Design the rotating end plate of a robot's wrist, to which customers bolt their grippers. We build 3,000 a year.

The tool side follows ISO 9409-1-31.5-4-M5: spigot 40 h8, recess 20 H7, four M5 on a 31.5 mm circle, and a 5 H7 dowel hole on the same circle. Its face stands 10 mm above the reducer's output face, the datum. That output is 34 mm across and stands 3 mm proud of the reducer's fixed ring. It has six M3 threads on a 13.5 mm circle, a 7 mm bore 3 mm deep in its middle, and a radial slot 4.5 mm deep for a 4 mm pin, 13 mm from the axis. A lip seal runs on the 40 mm diameter, 1 to 5 mm above datum.

Peak loads are 23 N m of torque and 27 N m of tilt. The reducer is greased through its centre with the plate in place. Grippers are changed often, and coolant and chips get everywhere.

Coolant, frequent gripper changes and a running seal call for a bare metal that does not rust: stainless 303, turned and passivated. Face, spigot and recess are cut in one chucking, so they run true together.

A 2 mm skirt reaches over the 34 mm output and centres the plate. Six M3 screws sit in the tool recess, on a 3 mm floor. At 2.2 kN each they hold 6 × 2.2 × 0.15 × 6.75 = 13 N m by friction, short of 23. A 4 mm pin, pressed 4 mm into the back, therefore takes the torque: 23 / 0.013 = 1.8 kN, or 111 MPa on its hole. Against tilt, the joint opens at about 13.2 kN × 17 mm / 4 = 56 N m.

An M5 port in the middle lets grease in and is then plugged.

CAD program (FreeCAD, mm):

```python
"""Tool flange."""

import math

import FreeCAD as App
import Part
from FreeCAD import Vector

LEAD_IN = 0.5
PITCH = {3: 0.5, 4: 0.7, 5: 0.8, 6: 1, 8: 1.25}
CLEARANCE = {3: 3.4, 4: 4.5, 5: 5.5, 6: 6.6, 8: 9, 10: 11}
DRILL_POINT = 140
PORT = 5  # thread and length of the flush grease plugs


class Holes:
    def __init__(self, plane, points, d, depth, kind="drill", through=False):
        self.plane = plane
        self.points = points
        self.d = d
        self.depth = depth
        self.kind = kind
        self.through = through


def top(z):
    return App.Placement(Vector(0, 0, z), App.Rotation())


def under(z):
    return App.Placement(Vector(0, 0, z), App.Rotation(Vector(1, 0, 0), 180))


def polar(r, angle):
    return r * math.cos(math.radians(angle)), r * math.sin(math.radians(angle))


def bolt_circle(d, count, start=0):
    return [polar(d / 2, start + 360 * k / count) for k in range(count)]


TURN_UNIT = {"output": 34, "out_circle": 13.5, "out_count": 6}
TOOL_CIRCLE, TOOL_FLANGE = 31.5, (40, 10, 20, 7)  # ISO 9409-1-31.5-4-M5: bolt circle; spigot, thickness, recess and its depth
TOOL_TAPS = Holes(top(TOOL_FLANGE[1]), bolt_circle(TOOL_CIRCLE, 4, 45), 5, 6.5, "tap")
TOOL_DOWEL = Holes(top(TOOL_FLANGE[1]), [polar(TOOL_CIRCLE / 2, 90)], 5, 6, "ream")
DRIVE_PIN, DRIVE_PIN_AT = (4, 8), (13, 0)  # carries the torque from the reducer into the flange
DRIVE_PIN_HOLE = Holes(under(0), [DRIVE_PIN_AT], DRIVE_PIN[0], DRIVE_PIN[1] / 2, "ream")
FLANGE_PORT = Holes(top(TOOL_FLANGE[1] - TOOL_FLANGE[3]), [(0, 0)], PORT, TOOL_FLANGE[1] - TOOL_FLANGE[3], "tap", True)  # grease in for the reducer
TOOL_SKIRT = 2


def chamfered(corners):
    """The points of a turned section from its corners (radius, z) or (radius, z, chamfer)."""
    points = []
    for k, (r, z, *size) in enumerate(corners):
        for other in (corners[k - 1], corners[(k + 1) % len(corners)]) if size else ():
            share = size[0] / math.hypot(other[0] - r, other[1] - z)
            points.append((r + (other[0] - r) * share, z + (other[1] - z) * share))
        if not size:
            points.append((r, z))
    return points


def half_section(corners):
    """Half the section of a round piece whose axis is Z."""
    points = [Vector(r, 0, z) for r, z in chamfered(corners)]
    return Part.Face(Part.makePolygon(points + points[:1]))


def pilot_hole(holes):
    """Diameter and full depth of the drill that starts these holes."""
    if holes.kind == "tap":
        return round(holes.d - PITCH[holes.d], 1), holes.depth + 2 * PITCH[holes.d]
    return (round(holes.d - 0.2, 1), holes.depth + 1) if holes.kind == "ream" else (holes.d, holes.depth)


def drill(piece, *patterns):
    """Cuts patterns of holes in the piece."""
    cutters = []
    for holes in patterns:
        corners = [(0, 0), (holes.d / 2, 0), (holes.d / 2, -holes.depth)]
        if holes.through:
            corners += [(0, -holes.depth)]
        else:
            d, depth = pilot_hole(holes)
            if d < holes.d:
                corners += [(d / 2, -holes.depth), (d / 2, -depth)]
            corners += [(0, -depth - d / 2 / math.tan(math.radians(DRILL_POINT / 2)))]
        cutter = half_section(corners).revolve(Vector(0, 0, 0), Vector(0, 0, 1), 360)
        for x, y in holes.points:
            place = holes.plane * App.Placement(Vector(x, y, 0), App.Rotation())
            cutters.append(cutter.transformed(place.toMatrix()))
    return piece.cut(cutters)


def turned(corners, *holes):
    piece = half_section(corners).revolve(Vector(0, 0, 0), Vector(0, 0, 1), 360)
    return drill(piece, *holes)


def tool_flange_section():
    d, thick, recess, deep = TOOL_FLANGE
    output = TURN_UNIT["output"]
    return [(0, 0), (output / 2, 0), (output / 2, -TOOL_SKIRT, 0.3), (d / 2, -TOOL_SKIRT, LEAD_IN), (d / 2, thick, LEAD_IN),
            (recess / 2, thick, LEAD_IN), (recess / 2, thick - deep), (0, thick - deep)]


TOOL_HOLES = Holes(top(TOOL_FLANGE[1] - TOOL_FLANGE[3]), bolt_circle(TURN_UNIT["out_circle"], TURN_UNIT["out_count"]), CLEARANCE[3], TOOL_FLANGE[1] - TOOL_FLANGE[3], through=True)

result = turned(tool_flange_section(), TOOL_HOLES, TOOL_TAPS, TOOL_DOWEL, FLANGE_PORT, DRIVE_PIN_HOLE)
Part.show(result)
```
